Two of these, one on each side, carry a gear motor from a sheet chassis. Datum: the crank axis and the gearbox's middle plane.

- Gearbox: side faces 29 mm from the middle, each with a 50 mm pilot 2 mm proud and four M6 threads on a 65 mm circle, at 45 degrees to its own axes. It leans back by 11 degrees.
- Motor flange: 80 mm across, and it crosses the cheeks' planes. Its lowest corner there is 66 mm behind the axis and 36 mm above it.
- Chassis: face 138 mm behind the axis, M6 bolts 42 mm from the middle, 28 mm above and below. Its side walls stand 52 mm out. Level with the axis, 12 mm forward of the face, each wall has a nut that stands in to 50 mm from the middle; the cheeks pass these nuts as they go in from the front.
- Angle sensor, left side only: two M3 screws 34 mm behind the axis, 15 mm apart.
- Load: 250 N upward, 124 mm to one side, and 25 N m about the axis.

40 a year.

One shape for both sides halves the drawings and the sorting. Turned over, the cheek meets the gearbox leaning the other way, so it has eight gearbox holes, four for each lean. The sensor's tapped holes are in both.

It is 3 mm S235, cut by laser, bent once and zinc plated. A 50.2 mm hole centres it on the pilot, so the screws only clamp. Round the gearbox the plate is 80 mm high; 66 mm behind the axis it narrows to 66 mm, which clears the motor's flange by about 3 mm. It widens again to 80 mm at the foot. A 60 by 30 mm window lies between.

The foot turns outward to 49 mm from the middle, where a driver reaches the bolts. That leaves 1 mm on each side to pass the nuts in the chassis's walls, where a foot of 50 mm would have no room. It still carries an M6 nut, whose corners reach 47.8 mm. Its 7 mm holes take up the bend's scatter. They start only 3.5 mm from the bend, where 6 mm, twice the sheet, is usual, so they are cut small and drilled to 7 mm after bending. The bolts stand 10 mm outside the plate, so the foot's bending needs a load test.

CAD program (CadQuery, mm):

```python
"""Cheek. It has the gearbox's holes for both leans, and so serves on either side."""

import math
import cadquery as cq

P40_SIZE = 40
CLEAR = {3: 3.4, 4: 4.5, 5: 5.5, 6: 6.6, 8: 8.5}  # holes for screws
SHEET = 3
THIN = 2
AXIS_Y = -160
BASE_Y = -P40_SIZE / 2 - AXIS_Y
MOTOR_TILT = 11
BOX_HALF = 29
BOX_PILOT = 50
BOX_PCD = 65
CHEEK_H, CHEEK_WAIST, CHEEK_FLARE, CHEEK_WINDOW, CHEEK_FOOT, FOOT_BOLT = 80, (66, 33), 110, (85, 60, 30), 49, (42, 28)  # the waist clears the motor's flange, and the foot the nuts in the chassis's walls
FLOOR_Y = BASE_Y - THIN
READER_HOLES = (34, 15)


def polar(r, degrees):
    return r * math.cos(math.radians(degrees)), r * math.sin(math.radians(degrees))


def tapered(r0, r1, length):
    """A link's outline: a circle at the origin, another along X, and their tangents."""
    lean = 90 - math.degrees(math.asin((r0 - r1) / length))
    (ax, ay), (bx, by) = polar(r0, -lean), polar(r1, -lean)
    return (
        cq.Workplane("YZ")
        .moveTo(ax, ay)
        .lineTo(length + bx, by)
        .threePointArc((length + r1, 0), (length + bx, -by))
        .lineTo(ax, -ay)
        .threePointArc((-r0, 0), (ax, ay))
        .close()
    )


def face_screws(tilt=0):
    """The tapped holes in each side of the gearbox."""
    return [polar(BOX_PCD / 2, 45 + 90 * k + tilt) for k in range(4)]


CHEEK_BOLTS, FOOT_HOLE = [(FOOT_BOLT[0], s * FOOT_BOLT[1]) for s in (-1, 1)], 7  # coarse holes, which take up the bend's scatter; cut small, and drilled to size after bending
READER_SCREWS = [(READER_HOLES[0], s * READER_HOLES[1] / 2) for s in (-1, 1)]

half, (waist_y, waist) = CHEEK_H / 2, CHEEK_WAIST
flare = [(waist_y, waist), (CHEEK_FLARE, half), (BASE_Y, half)]
depth = CHEEK_FOOT + 1

sheet = (
    cq.Workplane("XY")
    .polyline([
        (BOX_HALF, -CHEEK_H),
        (BOX_HALF + SHEET, -CHEEK_H),
        (BOX_HALF + SHEET, FLOOR_Y - SHEET),
        (CHEEK_FOOT, FLOOR_Y - SHEET),
        (CHEEK_FOOT, FLOOR_Y),
        (BOX_HALF, FLOOR_Y),
    ])
    .close()
    .extrude(CHEEK_H, both=True)
    .edges("|Z and <X and >Y").fillet(2 * SHEET)
    .edges(cq.selectors.NearestToPointSelector((BOX_HALF + SHEET, FLOOR_Y - SHEET, 0))).fillet(SHEET)
)

outline = tapered(half, waist, waist_y).extrude(depth).union(
    cq.Workplane("YZ")
    .polyline([(y, -z) for y, z in flare] + flare[::-1])
    .close()
    .extrude(depth)
)

openings = (
    cq.Workplane("YZ")
    .circle(BOX_PILOT / 2 + 0.1)
    .pushPoints(face_screws(MOTOR_TILT) + face_screws(-MOTOR_TILT))
    .circle(CLEAR[6] / 2)
    .pushPoints([(CHEEK_WINDOW[0], 0)])
    .slot2D(*CHEEK_WINDOW[1:])
    .pushPoints(READER_SCREWS)
    .circle(3 / 2)
    .extrude(depth)
)

foot_holes = (
    cq.Workplane("XZ", origin=(0, FLOOR_Y, 0))
    .pushPoints(CHEEK_BOLTS)
    .circle(FOOT_HOLE / 2)
    .extrude(SHEET)
)

result = (
    sheet.intersect(outline)
    .edges("|Y").edges(">X").fillet(5)
    .cut(openings)
    .cut(foot_holes)
)
```
